The cap covers a safety valve's adjusting screw and carries its test lever. Heights are from the bonnet's shoulder, on which it sits.

- Bonnet: neck 26.94 mm in diameter and 8.5 mm high, with a groove 4.5 mm wide centred at 4.5 mm, floor 24 mm in diameter. An M4 × 8 set screw in the cap holds there. A padlock or seal must bar its key.
- Locknut and adjusting screw: up to 15.2 mm, must stay out of reach.
- Spindle: top at 48 mm, with a 23 mm nut at 41 to 45 mm; all rise 3.5 mm.
- Lever: 6 mm pivot pin at 28 mm, 19.5 mm from the axis. Two arms, 13.5 mm apart and 4.25 mm thick, start from round eyes 13 mm in diameter at the pivot and pass the spindle on both sides. They reach 7.5 mm above (11.3 mm at a hump 22 mm from the pivot) and 3.5 mm below a line through the pivot. This line slopes 15° down at rest and swings up 29°; the cap stops it at both ends.

The pivot takes up to 350 N. 2,000 a year.

Windows, ear and lug on one hollow piece suit a cored sand casting in gunmetal, with the side features drawn sideways on draft.

The cap is 34 mm in diameter with a 27 mm bore, so the side wall is 3.5 mm and the nut has 2 mm all round. The roof's underside is at 53 mm, 1.5 mm above the raised spindle.

Two side windows follow the arms' sweep, and their edges are the lever's stops. Inside, they begin about 16 mm up, above the adjusting screw. The posts between them are 12.5 mm wide, 0.5 mm less than the fork's gap on each side. One post carries the pivot ear.

Below the ear, a lug holds the set screw deep inside. A 5 mm cross hole, 24.5 mm from the axis, takes a padlock in the key's path.

The ear is much thicker than the wall that feeds it, so the mould needs chills on both its cheeks.

CAD program (CadQuery, mm):

```python
"""Cap."""

import math

import cadquery as cq

CAP_THREAD = (4, 0.7)
CAP_Z = 152
PIVOT_Z = 180
DRAFT = 2
SPIGOT_D = 27
CAP_D, CAP_H, CAP_CORNER, POST_W, EAR_D, PIVOT_X = 34, 56.5, 7.5, 12.5, 14.5, -19.5
LUG_X, LUG_H, LUG_T, LUG_HOLE_Z, PADLOCK_X, PADLOCK_D, KEY_D = -29, 9.5, 7, 4.5, -24.5, 5, 4.5
ARCH_D, ARCH_AT, WINDOW_DRAFT = 17, (16.5, 7), 3
CAP_ROOF_T = 3.5
ARM_SLOPE = -15
ARM_TOP = 7.5
ARM_UNDER = -3.5
FORK_L = 50
SWING, STOP_STOCK = 29, 0.15  # the windows' edges stand in by the draft of lever and window
PIN_D = 6

PIVOT_H = PIVOT_Z - CAP_Z
DOME_RISE = 1.5
DOME_R = ((CAP_D / 2) ** 2 + DOME_RISE**2) / (2 * DOME_RISE)


def junction(z, height):
    """The edges along which a feature around height z meets the round wall."""
    return cq.selectors.BoxSelector(
        (-CAP_D / 2, -POST_W, z - height), (-CAP_D / 2 + 2, POST_W, z + height)
    )


def on_arm(along, across, swing=0):
    """A point of the lever's arm, seen from the pivot."""
    angle = math.radians(ARM_SLOPE + swing)
    return (
        along * math.cos(angle) - across * math.sin(angle),
        along * math.sin(angle) + across * math.cos(angle),
    )


dome = (
    cq.Workplane("XZ")
    .moveTo(0, -CAP_D)
    .lineTo(CAP_D / 2, -CAP_D)
    .lineTo(CAP_D / 2, CAP_H - DOME_RISE)
    .threePointArc(
        (CAP_D / 4, CAP_H - DOME_R + math.sqrt(DOME_R**2 - (CAP_D / 4) ** 2)),
        (0, CAP_H),
    )
    .close()
    .revolve(360, (0, 0), (0, 1))
    .edges(cq.selectors.NearestToPointSelector((0, 0, CAP_H - DOME_RISE)))
    .fillet(CAP_CORNER)
)

# pivot ear
ear = (
    cq.Workplane("XZ", origin=(PIVOT_X / 2 - 2, 0, PIVOT_H))
    .slot2D(-PIVOT_X - 4 + EAR_D, EAR_D)
    .extrude(POST_W / 2, both=True, taper=DRAFT)
)
casting = dome.union(ear).edges(junction(PIVOT_H, EAR_D)).fillet(3.5)

lug = (
    cq.Workplane("XZ")
    .moveTo(0, -LUG_H)
    .lineTo(0, LUG_H)
    .lineTo(LUG_X + 1, LUG_H)
    .tangentArcPoint((-1, -1), relative=True)
    .lineTo(LUG_X, -LUG_H)
    .close()
    .extrude(LUG_T / 2, both=True, taper=DRAFT)
)
casting = casting.union(lug).edges(junction(0, LUG_H + 1)).fillet(3)

below = cq.Workplane("XY").box(4 * CAP_D, 4 * CAP_D, 4 * CAP_D).translate((0, 0, -2 * CAP_D))
casting = casting.cut(below)

# the room that the arm sweeps; it stops far from the pivot
sill, lintel = ARM_UNDER + STOP_STOCK, ARM_TOP - STOP_STOCK
corners = [
    (-EAR_D, -EAR_D / 2),
    (EAR_D / 3, -EAR_D / 2),
    on_arm(EAR_D, ARM_UNDER - 0.5),
    on_arm(CAP_D, sill),
    on_arm(FORK_L, sill),
    on_arm(FORK_L, lintel, SWING),
    on_arm(CAP_D, lintel, SWING),
    on_arm(-EAR_D, ARM_TOP + 0.8, SWING),
]
arch_feet = cq.selectors.BoxSelector(
    (ARCH_AT[0] - ARCH_D / 2, ARCH_AT[1], -1),
    (ARCH_AT[0] + ARCH_D / 2, ARCH_AT[1] + ARCH_D / 2, 1),
)
swept = (
    cq.Sketch()
    .polygon(corners + corners[:1])
    .push([ARCH_AT])
    .circle(ARCH_D / 2)
    .reset()
    .clean()
    .vertices(arch_feet)
    .fillet(8)
    .reset()
    .wires()
    .val()
)
flare = CAP_D / 2 * math.tan(math.radians(WINDOW_DRAFT))
mouth = swept.offset2D(flare, "intersection")[0].moved(cq.Location((0, 0, CAP_D / 2)))
window_plane = cq.Workplane("XZ", origin=(PIVOT_X, -POST_W / 2, PIVOT_H)).plane
window = cq.Workplane(obj=cq.Solid.makeLoft([swept, mouth]).moved(window_plane.location))
casting = casting.cut(window).cut(window.mirror("XZ"))

room = (
    cq.Workplane("XZ")
    .lineTo(SPIGOT_D / 2 + 0.4, 0)
    .lineTo(SPIGOT_D / 2, 0.4)
    .lineTo(SPIGOT_D / 2, CAP_H - CAP_ROOF_T - 5)
    .tangentArcPoint((-5, 5), relative=True)
    .lineTo(0, CAP_H - CAP_ROOF_T)
    .close()
    .revolve(360, (0, 0), (0, 1))
)
pin_hole = (
    cq.Workplane("XZ", origin=(PIVOT_X, 0, PIVOT_H))
    .circle(PIN_D / 2)
    .extrude(CAP_D, both=True)
)
# a padlock here bars the way to the cap screw
padlock_hole = (
    cq.Workplane("XZ", origin=(PADLOCK_X, 0, LUG_HOLE_Z))
    .circle(PADLOCK_D / 2)
    .extrude(LUG_T, both=True)
)
screw_axis = cq.Workplane("YZ", origin=(LUG_X, 0, LUG_HOLE_Z))
key_hole = screw_axis.circle(KEY_D / 2).extrude(PADLOCK_X - LUG_X, combine=False)
screw_hole = (
    cq.Workplane("YZ", origin=(LUG_X, 0, LUG_HOLE_Z))
    .circle(CAP_THREAD[0] / 2)
    .extrude(-LUG_X)
)

result = casting.cut(room).cut(pin_hole).cut(padlock_hole).cut(key_hole).cut(screw_hole)
```
